- Dark glossy name field for the painted side covers of an indoor robot.
- It lies in a flat recess 0.5 mm deep. From the first corner, along the robot and up, the recess's corners are at (0, 0), (28.8, 24.7), (154.2, 19.6) and (103.0, -13.1) mm. They are sharp.
- The far side's recess is the mirror image. One piece should serve both.
- Nothing moves within 50 mm in front of the recess.
- No load but wiping and the odd knock.
- 200 a year, two to a robot.

A flat field with straight edges and a gloss of its own suggests acrylic sheet, cut by laser. At 200 a year it needs no tool, and the cut edge can stay as it is.

The outline follows the recess with 0.4 mm of play on every side, which takes up the paint and the cover's tolerance. The corners are rounded to 1 mm, so they neither chip nor catch in the recess's sharp ones.

The sheet is 1.5 mm thick. A third of it sits in the recess, which places the badge for gluing; 1 mm stands proud, so it reads as a separate field. Both faces are plain. Turned over, the same piece fits the mirrored recess on the other side.

The part in build123d (millimetres):

```python
"""Cover badge.

x runs along the robot from its middle, and y up from the floor: the recess's first corner is at (-160.9, 152.7).
"""

from build123d import *

COVER_BADGE = [(-160, 153), (-132, 177), (-8, 172), (-58, 140)]
BADGE_T = 1.5


def outline(points):
    """A polygon's points in counter-clockwise order, whichever way round they run."""
    area = sum(a[0] * b[1] - b[0] * a[1] for a, b in zip(points, [*points[1:], points[0]]))
    return list(points) if area > 0 else list(points)[::-1]


points = COVER_BADGE

with BuildPart() as plate:
    with BuildSketch() as shape:
        Polygon(*outline(points), align=None)
        fillet(shape.vertices(), 1)
    extrude(amount=BADGE_T)

result = plate.part
```
